Please design the pinion that carries a servo's first wheel and drives its second. The pinion and the first wheel turn together on a fixed, hardened pin, 0.8 mm across. z = 0 is the underside of the first wheel's teeth; mm.

- First wheel: acetal, top at z 0.8, with a round hole 1.81 across. The pinion is pressed in from above and must carry 4.3 N mm at stall without slipping.
- Second wheel: steel, 55 teeth, module 0.15, 20 degrees, shift -0.58, tip 8.54, root 7.8, z 1.1 to 1.7, axis 5.0 away. The ratio is 5:1. It is lowered into mesh from above.
- The next gear on the pin rests on this one at z 2.0.

The pinion runs greased at up to 10,700 rpm. Volume: 100,000 a year.

Eleven teeth give 5:1. At 20 degrees so few would be undercut with less than 0.36 of shift. 0.7 clears that, leaves about 0.025 of backlash at 5.0 centres, and puts the root at 1.39, so there is 0.29 of brass over the bore.

The tooth force is 4.3 / 0.83 = 5 N. Brass carries it, and runs greased on the hard pin. The blank is turned from bar, reamed to 0.815 for 0.015 of play, and hobbed on a mandrel in that bore, which keeps the teeth true to it.

The joint uses the same teeth. Over the lowest 0.8 they are turned down to 1.9, which makes a spigot of eleven lands, 0.09 larger across than the wheel's round hole, that bite into it. It needs no clocking, and the full teeth above form the shoulder. The spigot's end tapers by 0.1 to start the press.

The length is 2.0, up to the next gear. The upper tips are chamfered 0.15 so that the second wheel slides in.

The model, in build123d:

```python
"""First pinion. Its teeth are cut down to a spigot at the lower end."""

from collections import namedtuple
from math import acos, cos, hypot, pi, radians, sin, sqrt, tan
from build123d import *

UPPER_SEAM = 12.6
FINE_LEAD_IN = 0.1
DECK_Z = UPPER_SEAM
THRUST_H = 0.1
Gear = namedtuple("Gear", "teeth module pressure_angle shift tip_d root_d")
FIRST_PINION = Gear(11, 0.15, 20, 0.7, 2.12, 1.39)
FIRST_FACE = 0.8
SECOND_FACE = 0.6
WHEEL_GAP = 0.3
THRUST_Z = DECK_Z + THRUST_H
FIRST_Z = THRUST_Z + THRUST_H
SECOND_Z = FIRST_Z + FIRST_FACE + WHEEL_GAP
THIRD_Z = SECOND_Z + SECOND_FACE + WHEEL_GAP
FIRST_L = THIRD_Z - FIRST_Z
FIRST_HUB_D = 1.9
GEAR_CHAMFER = 0.15  # on the ends of teeth that slide into mesh
PIN_D = 0.8
BORE_PLAY = 0.015  # on the diameter, greased on the hardened pin
PIN_BORE_D = PIN_D + BORE_PLAY


def tooth_outline(gear):
    """Involute spur teeth with fully rounded roots; the first tooth lies on +X."""
    angle, step = radians(gear.pressure_angle), 2 * pi / gear.teeth
    base, tip, root = gear.module * gear.teeth / 2 * cos(angle), gear.tip_d / 2, gear.root_d / 2
    involute = lambda a: tan(a) - a
    half = lambda r: (pi / 2 + 2 * gear.shift * tan(angle)) / gear.teeth + involute(angle) - involute(acos(min(base / r, 1)))
    at = lambda r, a: (r * cos(a), r * sin(a))
    rounding = gear.module / 2
    for _ in range(30):  # the circle that touches the root and both flanks; foot is where it leaves them
        centre = root + rounding
        gap, radial_gap = step / 2 - half(centre), step / 2 - half(base)
        roll = sqrt(max(centre**2 - base**2, 0)) - base * gap
        rounding, foot = (base * gap, hypot(base, roll)) if roll > 0 else (centre * sin(radial_gap), centre * cos(radial_gap))
    flank = [foot + (tip - foot) * f for f in (0, 0.1, 0.3, 0.6, 1)]
    with BuildSketch() as outline:
        with BuildLine():
            for k in range(gear.teeth):
                a = k * step
                for side in (-1, 1):
                    Spline([at(r, a + side * half(r)) for r in flank])
                ThreePointArc(at(tip, a - half(tip)), at(tip, a), at(tip, a + half(tip)))
                ThreePointArc(at(foot, a + half(foot)), at(root, a + step / 2), at(foot, a + step - half(foot)))
        make_face()
    return outline.sketch


def half_section(points):
    """A closed outline of (radius, z) points, ready to revolve about Z."""
    with BuildSketch(Plane.XZ) as section:
        Polygon(*points, align=None)
    return section.sketch


def tooth_chamfer(gear, z, size=GEAR_CHAMFER):
    """The section that chamfers the tips at their end z: the upper end, or with a negative size the lower."""
    tip, across = gear.tip_d / 2, abs(size)
    return half_section([(tip - across, z), (tip + across, z - 2 * size), (tip + across, z)])


def from_below(x, z):
    return Location((x, 0, z), (180, 0, 0))


hub, outside = FIRST_HUB_D / 2, FIRST_PINION.tip_d
with BuildPart() as pinion:
    extrude(tooth_outline(FIRST_PINION), amount=FIRST_L)
    revolve(tooth_chamfer(FIRST_PINION, FIRST_L), Axis.Z, mode=Mode.SUBTRACT)
    spigot = [(hub - FINE_LEAD_IN, 0), (hub, 2 * FINE_LEAD_IN), (hub, FIRST_FACE), (outside, FIRST_FACE), (outside, 0)]
    revolve(half_section(spigot), Axis.Z, mode=Mode.SUBTRACT)
    with Locations(from_below(0, 0)):
        CounterSinkHole(PIN_BORE_D / 2, PIN_BORE_D / 2 + FINE_LEAD_IN, FIRST_L, 90)

result = pinion.part
```
